This is the link between a towing drawbar and the swivel behind it. It nods inside the drawbar's open end.

Datum: axis of the cross pin; x toward the cart.
- Drawbar: square tube, 34 x 34 inside, ending at x 20. The pin crosses its middle.
- Pin: 14 diameter, horizontal, carried in both tube walls.
- Nod: 15 degrees each way, with a firm stop at both ends and no extra pieces.
- Swivel: a steel collar, 46 diameter, to be joined on squarely. It may not touch the tube's end at full nod.
- Loads: 3,000 N pull; or about 680 N m about the vertical when the robot's tyres slide.

One per product, 60 a year.

The tube limits the section. At 15 degrees the shank must still clear the tube's mouth at x 20, which allows 22.5 mm of height; I take 22. It is 32 mm wide, 1 mm free on each side. The tail ends 24.6 mm behind the pin, where its corner meets the tube wall at 15 degrees: 24.6 sin 15 + 11 cos 15 = 17 mm. The neck is 32 mm long, which keeps the collar about 5 mm off the tube's end.

The price is thin metal at the pin: 4 mm above and below. On those two strips 680 N m gives 680,000 / (8 x 32 x 32 / 6) = 500 MPa at the edges, so even S355 yields there first. Spread evenly it is 330 MPa, which S235 would not hold and S355 just does. This is the weak spot, and it needs a proof test.

It is a plain block, but bright flat bar 32 mm wide steps from 20 to 25 mm thick. So it is sawn from 32 x 25, milled to 22, reamed 14 mm for the pin and welded to the collar.

The part in OpenSCAD (millimetres):

```openscad
// Saddle shank.

$fn = 96;

TONGUE_W = 32;
PITCH_D = 14;
SHANK_T = 22;      // height
SHANK_NECK = 32;   // length from the pin toward the cart
SHANK_TAIL = 24.6; // and away from it; the tail's corners end the nod

eps = 0.01;

difference() {
    translate([(SHANK_NECK - SHANK_TAIL) / 2, 0, 0])
        cube([SHANK_NECK + SHANK_TAIL, TONGUE_W, SHANK_T], center = true);
    // along the pin, across the drawbar
    rotate([90, 0, 0])
        cylinder(h = TONGUE_W + 2 * eps, d = PITCH_D, center = true);
}
```
